The cutting frame of a band saw sinks under its own weight about a horizontal pivot. Its descent has to be steadied at two places on the pivot shaft.
- Shaft: 15.95 mm diameter.
- At each place a moving steel or iron face meets a fixed iron ear whose round face is 32 mm in diameter. The faces stand 2 mm apart.
- Springs press both places together with 790 N.
- Wanted: about 5 N·m of drag in total, much the same at rest and in motion, without sticking.
- Motion: slow swings of up to 56°, dry, with some iron dust.
- 4,000 a year, two to a saw.

Iron on iron would score and grab when dry, so a softer friction material goes between the faces. Phenolic laminate runs without grease and does not weld to iron.

The washer fills the ear's face: 32 mm outside, 16.1 mm inside to turn freely on the shaft, and 2 mm thick to fill the gap. That gives 600 mm² and a pressure of 790 / 600 = 1.3 MPa, which is light for laminate. The effective radius is 12.5 mm. With a friction of about 0.25, two washers give 2 x 790 x 0.0125 x 0.25 = 4.9 N·m. The real value must be tested, and the spring load can be adjusted to suit.

It is turned, bored and parted from laminate rod in one chucking, which keeps bore and rim concentric. It has no coating, since that would change the drag.

The part in OpenSCAD (millimetres):

```openscad
// Friction washer.

$fn = 96;

eps = 0.01;
swivel_y = 37;
near_ear = [-9, 9];
ear_r = 16;
pivot_d = 16;
lug_y = 26;
friction_d = [pivot_d + 0.1, 2 * ear_r];
friction_t = swivel_y + near_ear[0] - lug_y;  // their drag of 5 N m steadies the feed

// A flat ring that stands on z = 0.
module make_ring(inside, outside, length) {
    difference() {
        cylinder(d = outside, h = length);
        translate([0, 0, -eps])
            cylinder(d = inside, h = length + 2 * eps);
    }
}

make_ring(friction_d[0], friction_d[1], friction_t);
```
